- Lines the opening through which a hand reaches three emergency controls behind a vehicle's cover.
- Datum: the cover's outer face, centre of the opening.
- Cover: 3 mm aluminium, opening 225 × 82 with corner radius 4.5. Nothing may stand out beyond it.
- Control panel: 210 × 70, parallel to the cover, its face 61 mm behind the datum.
- On it: a 36 mm rotary knob in the middle, a key switch and a socket 55 mm to either side. They stand up to 30 mm off the panel.
- The well must hide the electrics round the panel and have no sharp edges.
- It bears only the push of a hand.
- 120 a year.

The well is a short sleeve, open at both ends, that leads from the cover's opening to a slightly smaller panel. Tapered walls with a flange behind them would need a mould, which 120 a year hardly repay. So it is printed from PA12 powder and dyed.

The outside narrows from 224 × 81 at the cover to 210 × 70 at the panel, with 3 mm walls. It fills the cover's opening with 0.5 mm of play and covers its cut edge. It ends 1 mm before the panel, so it never presses on it.

The hand passes both ends of the sleeve. Square edges there would miss the need for no sharp edges, so they are broken by 0.3 mm, inside and out.

At the panel 204 × 64 stays open, which leaves 14 mm above and below the knob for fingers.

The flange, 240 × 97 and 3 thick, lies against the cover's back. It gives a glue land 7.5 mm wide all round.

The model, in CadQuery:

```python
"""Switch well."""

import cadquery as cq

BODY_Y = 1100
COVER_T = 3
SERVICE_W = 224
SERVICE_H = 81
CUP_WALL = 3
CORE_Y = 1028
SWITCH_Y = 11
SWITCH_W = 210
SWITCH_H = 70
EDGE_BREAK = 0.3  # on the sleeve's edges, at both ends

deep = BODY_Y - CORE_Y - SWITCH_Y - 1


def funnel(wall, r, edge):
    sections = []
    for z, width, height, grow in (
        (0, SERVICE_W, SERVICE_H, edge),
        (-EDGE_BREAK, SERVICE_W, SERVICE_H, 0),
        (EDGE_BREAK - deep, SWITCH_W, SWITCH_H, 0),
        (-deep, SWITCH_W, SWITCH_H, edge),
    ):
        section = (
            cq.Sketch()
            .rect(width + 2 * (grow - wall), height + 2 * (grow - wall))
            .vertices()
            .fillet(r + grow)
            .reset()
        )
        sections.append(section.moved(cq.Location(cq.Vector(0, 0, z))))
    return cq.Workplane("XY").placeSketch(*sections).loft(ruled=True, combine=False)


# a hand reaches isolator, brake release and rescue socket through it, without a tool
well = (
    cq.Workplane("XY", origin=(0, 0, -COVER_T - CUP_WALL))
    .box(SERVICE_W + 16, SERVICE_H + 16, CUP_WALL, centered=(True, True, False))
    .edges("|Z")
    .fillet(8)
)
# To break the edges, the outside shrinks at both ends and the inside grows.
well = well.union(funnel(0, 4, -EDGE_BREAK)).cut(funnel(CUP_WALL, 2, EDGE_BREAK))

result = well
```
